Please design the upright that holds up one end of a rail in a short pallet lane. It stands on a plate 174 mm wide; heights count from that plate's top, distances back from the post's outer face. The plate has M10 threads 60 mm to each side of centre and 48 mm back, and floor anchors 96 mm back that must stay reachable. A 6 mm bracket for the rail lies flat on the outer face and takes two M10 bolts, 50 mm apart and 144 mm up. An M10 nut sticks out behind that bracket, 82 mm to the lane side and 174 mm up; stay clear of it. The load is 5 kN down, acting 84 mm to the lane side of the post's centre. Indoors, dry; 600 a year.

One 6 mm S235 blank, cut by laser and folded once, makes both upright and foot, so there is nothing to weld. It is powder coated.

The load sits off centre, which bends the post in its own plane: 5 kN × 84 mm = 420 N·m. Across the full 174 mm width that is about 14 MPa, and direct compression adds 5 or 6. The fold's outer radius is 14 mm, so the foot bears 11 mm behind the upright's middle. That bends the fold with 55 N·m over 1,044 mm³: 53 MPa on average and nearly four times that at the lane-side edge, close to S235's yield. A load test must clear it.

The foot reaches 76 mm back, with 11 mm holes at 48 mm, and stops 20 mm short of the anchors' centres. The fold has an 8 mm inside radius. The top ends at 162 mm: the nut's lowest corner is at about 165, so the post passes under it at full width.

CAD program (FreeCAD, mm):

```python
"""End post."""

import math
import FreeCAD as App
import Part
from FreeCAD import Vector

RIDE = 177  # above the floor: the level from which POST_TOP and POST_BOLT_Z count
CLEAR = {3: 3.4, 4: 4.5, 5: 5.5, 6: 6.6, 8: 9, 10: 11, 12: 12.5, 14: 15}  # clearance holes
STAND_T, SOLE_T = 6, 15
POST_W = 174
POST_TOP = 0
POST_FOOT = 76
POST_BOLTS = 50
POST_BOLT_Z = -18
FOOT_HOLES = 120
FOOT_HOLE_Y = 48
SIDES = (-1, 1)


def folded(thickness, radius, foot, height, x):
    """The section at x of a sheet folded from a foot along y to a wall along z."""
    bend = radius + thickness  # outer radius, and the y and z of the bend's centre

    def arc(r, start, end):
        middle = bend - r * math.sqrt(0.5)
        return Part.Arc(Vector(x, *start), Vector(x, middle, middle), Vector(x, *end)).toShape()

    def line(start, end):
        return Part.LineSegment(Vector(x, *start), Vector(x, *end)).toShape()

    return Part.Face(Part.Wire([
        line((bend, 0), (foot, 0)),
        line((foot, 0), (foot, thickness)),
        line((foot, thickness), (bend, thickness)),
        arc(radius, (bend, thickness), (thickness, bend)),
        line((thickness, bend), (thickness, height)),
        line((thickness, height), (0, height)),
        line((0, height), (0, bend)),
        arc(bend, (0, bend), (bend, 0)),
    ]))


def pair(distance, v=0):
    return [(s * distance / 2, v) for s in SIDES]


width = POST_W
top = POST_TOP
places = pair(POST_BOLTS, v=POST_BOLT_Z)
d = CLEAR[10]

section = folded(STAND_T, STAND_T + 2, POST_FOOT, top + RIDE - SOLE_T, -width / 2)
post = section.extrude(Vector(width, 0, 0))

holes = [Part.makeCylinder(CLEAR[10] / 2, STAND_T + 2, Vector(x, y, -1))
         for x, y in pair(FOOT_HOLES, v=FOOT_HOLE_Y)]
holes += [Part.makeCylinder(d / 2, STAND_T + 2, Vector(x, -1, z + RIDE - SOLE_T), Vector(0, 1, 0))
          for x, z in places]
post = post.cut(holes)

result = post
Part.show(result)
```
